A muscle sensor in a prosthetic socket needs metal contacts that pick up a weak voltage from the skin and pass it to a circuit board; 900 are needed a year. Taking the skin side of the plastic sensor case as zero, each contact enters a 2.3 mm hole, passes 2 mm of case and a 0.8 mm board, and is held by an M2 nut 1.6 mm high; a cover closes the case at 4.8 mm. Contacts sit in a row at 11.5 mm pitch and must stay at least 3 mm apart. The socket presses them on sweaty skin all day, so they must not corrode, cut or leave a sore spot.

Skin and sweat call for stainless steel 316. The piece is round throughout, so it is turned from bar in one go, head and stud together, with no joint in the signal's way.

The head is 8 mm across, which leaves 3.5 mm to the next one at 11.5 mm pitch. It stands 1.5 mm proud of the case, enough to press into the skin. Two slopes lead from its edge to a 5 mm flat, so no sharp rim meets the wearer.

The 2 mm stud takes the M2 nut, which clamps case and board against the flat back of the head and makes the contact with the board. Case, board and nut add up to 2 + 0.8 + 1.6 = 4.4 mm. The stud is 4.6 mm long: it fills the nut and still ends 0.2 mm under the cover.

CAD program (build123d, mm):

```python
"""Electrode."""

from build123d import *

ADD = Mode.ADD


def turned(profile, mode=ADD, on=Plane.XY):
    """Revolves the corners (radius, z) about the plane's Z axis."""
    with BuildSketch(Plane(on.origin, on.x_dir, -on.y_dir)) as outline:
        Polygon(*profile, align=None)
    revolve(outline.sketch.faces(), Axis(on.origin, on.z_dir), mode=mode)


def lathe_part(outside, inside=()):
    """A round piece from its outside and its bore, both as corners (radius, z) in rising z."""
    with BuildPart() as piece:
        turned([*outside, *(inside[::-1] or [(0, outside[-1][1]), (0, outside[0][1])])])
    return piece.part


def plain(d, z0, z1, edge):
    """The corners of a cylinder with both edges broken; a negative edge for a bore."""
    return [(d / 2 - edge, z0), (d / 2, z0 + abs(edge)), (d / 2, z1 - abs(edge)), (d / 2 - edge, z1)]


ELECTRODE = ([(2.5, -1.5), (3.5, -1.1), (4, -0.5), (4, 0), (1, 0), *plain(2, 0, 4.6, 0.3)[2:]], ())

result = lathe_part(*ELECTRODE)
```
